- Holds the fixed end of a robot's balancing gas spring in a cast-iron clevis.
- Datum: the clevis's outer face, faced flat over 72 mm round the hole. From there inward: a 30 mm cheek, a 46 mm gap, a 20 mm cheek. The 35 mm bore runs through both. Two M6 threads, 15 mm deep, stand in the outer face on a 48 mm circle round it.
- The spring's eye is 42 mm wide, bored 35.02 mm, and centred 53 mm from the datum.
- Load: up to 43 kN across the pin, always pushing, rising and falling with every robot move.
- The eye swings about 22° one way and 18° the other; the pin itself must neither turn nor creep out.
- Goes in and comes out from the outer face only, with the spring empty: its gas is charged after pinning, and must be let off before the pin is drawn.
- Spatter and dust. 600 a year.

The load of 43 kN acts between the two cheeks. Taken at the eye's middle, with supports at the cheeks' middles 38 and 33 mm away, it bends the pin by 43 × 38 × 33 / 71 = 760 N·m. On a 35 mm shank that is about 180 MPa, comfortable for tempered 42CrMo4. Shear is only 24 MPa.

The shank is ground to 34.96 mm, so it slides in by hand with 0.04 mm of play. It is induction-hardened against wear, in case the inner ring of the eye's bearing creeps on it. At 96 mm long it ends flush with the inner cheek, and its tapered tip finds the second bore.

A 62 mm head, 10 mm thick, seats on the faced ring. Two M6 screws on a 48 mm circle stop turning and creep; their heads are sunk 7 mm. They carry none of the spring's push.

The head lies flat on the ring, so once rust or wear holds the shank, a plain head would leave nothing to pull it out by from the outer face. An M12 thread for a puller, 20 mm deep, therefore stands in the middle of the head. It is used with the gas let off and both M6 screws out. Its drilled hole ends about 15 mm below the ring, still within the outer cheek, so the sums for bending and shear hold. It is packed with grease against dust and spatter.

The form is round, so it is turned from bar, then drilled and tapped.

CAD program (build123d, mm):

```python
"""Anchor pin."""

import math
from collections import namedtuple
from types import SimpleNamespace as Sizes
from build123d import *

Holes = namedtuple("Holes", "name side level spots d depth kind sink", defaults=("drilled", None))  # sink: counterbore (d, depth)
Bore = namedtuple("Bore", "name side level spots d depth cored floor fit", defaults=(0, None, True))  # cored: d before; floor: d left open in it
Land = namedtuple("Land", "name side level spots d inner over", defaults=(0, 4))  # a faced ring
Flat = namedtuple("Flat", "name side level spots size over", defaults=(4,))  # a faced pad


def polar(radius, angle, centre=(0, 0)):
    return (centre[0] + radius * math.cos(math.radians(angle)), centre[1] + radius * math.sin(math.radians(angle)))


def bolt_circle(d, count, first=0, centre=(0, 0)):
    return [polar(d / 2, first + 360 * k / count, centre) for k in range(count)]


MID = [(0, 0)]
LEAD_IN = 0.8
FLAT_CORNER = 10
PITCH = {3: 0.5, 4: 0.7, 5: 0.8, 6: 1, 8: 1.25, 10: 1.5, 12: 1.75, 16: 2, 20: 2.5}
CLEAR = {3: 3.4, 4: 4.5, 5: 5.5, 6: 6.6, 8: 9, 10: 11, 12: 13.5, 16: 17.5, 20: 22}
SINK = {5: (10, 6), 6: (11, 7), 8: (14.5, 9), 10: (17.5, 11), 12: (20, 13), 16: (26, 17)}
BALANCER = Sizes(plane=-255, angle=21, crank=197, anchor=455, pin=35, eye=(80, 42), neck=38, barrel=(94, 255, 490), guide=28, rod=56, piston=80, collar=(94, 75, 95))
ANCHOR_PIN = Sizes(head=(62, 10), length=96, screws=bolt_circle(48, 2, 0))
CUT = Mode.SUBTRACT
WAYS = {"+X": (1, 0, 0), "-X": (-1, 0, 0), "+Y": (0, 1, 0), "-Y": (0, -1, 0), "+Z": (0, 0, 1), "-Z": (0, 0, -1)}


def point(axis, level, spot=(0, 0)):
    a, b = spot
    return Vector({"X": (level, a, b), "Y": (a, level, b), "Z": (a, b, level)}[axis[-1]])


def facing(side, level, spot=(0, 0), spin=0):
    """A place on a face: its z points out of that side, its x lies at the angle spin."""
    return Plane(point(side, level, spot), point(side, 0, polar(1, spin)), WAYS[side]).location


def across(axis, level):
    return Plane(facing({"X": "+X", "Y": "-Y", "Z": "+Z"}[axis], level))


def outline(points):
    clockwise = sum(a[0] * b[1] - a[1] * b[0] for a, b in zip(points, points[1:] + points[:1])) < 0
    with BuildSketch() as sketch:
        Polygon(*[p[:2] for p in (points[::-1] if clockwise else points)], align=None)
        for a, b, radius in (p for p in points if len(p) == 3):
            fillet(sketch.vertices().sort_by_distance((a, b, 0))[0], radius)
    return sketch.sketch


def panels(size, spots=MID, radius=0, angle=0):
    with BuildSketch() as sketch:
        with Locations(*spots):
            if radius:
                RectangleRounded(size[0], size[1], radius, rotation=angle)
            else:
                Rectangle(size[0], size[1], rotation=angle)
    return sketch.sketch


def pad(sketch, axis, start, end, mode=Mode.ADD, draft=0):
    """Extrudes a sketch along an axis, from one level to another."""
    extrude(across(axis, start) * sketch, abs(end - start), dir=point(axis, end - start).normalized(), taper=draft, mode=mode)


def turn(section, axis="Z", spot=(0, 0), mode=Mode.ADD):
    """Revolves a section (points or a sketch) about an axis."""
    along, radial = point(axis, 1), point(axis, 0, (0, -1))
    sketch = outline(section) if isinstance(section, list) else section
    revolve(Plane(point(axis, 0, spot), radial, radial.cross(along)) * sketch, Axis(point(axis, 0, spot), along), mode=mode)


def tube(bore, d, start, end):
    return [(bore / 2, start), (d / 2, start), (d / 2, end), (bore / 2, end)]


def tap_drill(d):
    return round(d - PITCH[d] + 0.01, 1)


def machine(cuts):
    """Faces, bores and drills the piece in hand."""
    for cut in cuts:
        axis, out = cut.side[1], int(cut.side[0] + "1")
        if isinstance(cut, Flat):
            pad(panels(cut.size, cut.spots, FLAT_CORNER), axis, cut.level, cut.level + out * cut.over, CUT)
            continue
        r = cut.d / 2
        if isinstance(cut, Land):
            section = tube(cut.inner, cut.d, 0, cut.over)
        elif isinstance(cut, Bore):
            mouth = [(r + LEAD_IN, 0), (r, -LEAD_IN)] if cut.fit else [(r, 0)]
            section = [(0, 0), *mouth, (r, -cut.depth), (0, -cut.depth)]
        else:
            mouth = [(cut.sink[0] / 2, 0), (cut.sink[0] / 2, -cut.sink[1]), (r, -cut.sink[1])] if cut.sink else [(r, 0)]
            floor = [(0, -cut.depth)]
            if cut.kind == "tapped":
                core, deep = tap_drill(cut.d) / 2, cut.depth + 2 * PITCH[cut.d]
                floor = [(core, -cut.depth), (core, -deep), (0, -deep - core * math.tan(math.radians(20)))]
            if cut.kind == "reamed":
                floor = [(r - 0.1, -cut.depth), (r - 0.1, -cut.depth - 1), (0, -cut.depth - 1)]
            if cut.kind == "blind":
                floor = [(0, -cut.depth - r * math.tan(math.radians(31)))]
            section = [(0, 0), *mouth, (r, -cut.depth), *floor]
        tool = turned(section)
        with Locations(*[facing(cut.side, cut.level, spot) for spot in cut.spots]):
            add(tool, mode=CUT)


def turned(section, cuts=()):
    with BuildPart() as piece:
        turn(section)
        machine(cuts)
    return piece.part


def pin_section(pin):
    r, (head, height) = BALANCER.pin / 2 - 0.02, pin.head
    return [(0, -pin.length), (r - 1, -pin.length), (r, 2 - pin.length), (r, 0), (head / 2, 0), (head / 2, height - 2), (head / 2 - 2, height), (0, height)]


def pin_cuts(pin):
    return [Holes("keeper screws", "+Z", pin.head[1], pin.screws, CLEAR[6], pin.head[1], "through", SINK[6])]


section = pin_section(ANCHOR_PIN)
cuts = pin_cuts(ANCHOR_PIN) + [Holes("puller thread", "+Z", ANCHOR_PIN.head[1], MID, 12, 20, "tapped")]  # draws a stuck pin from the outer face

with BuildPart() as piece:
    turn(section)
    machine(cuts)

result = piece.part
```
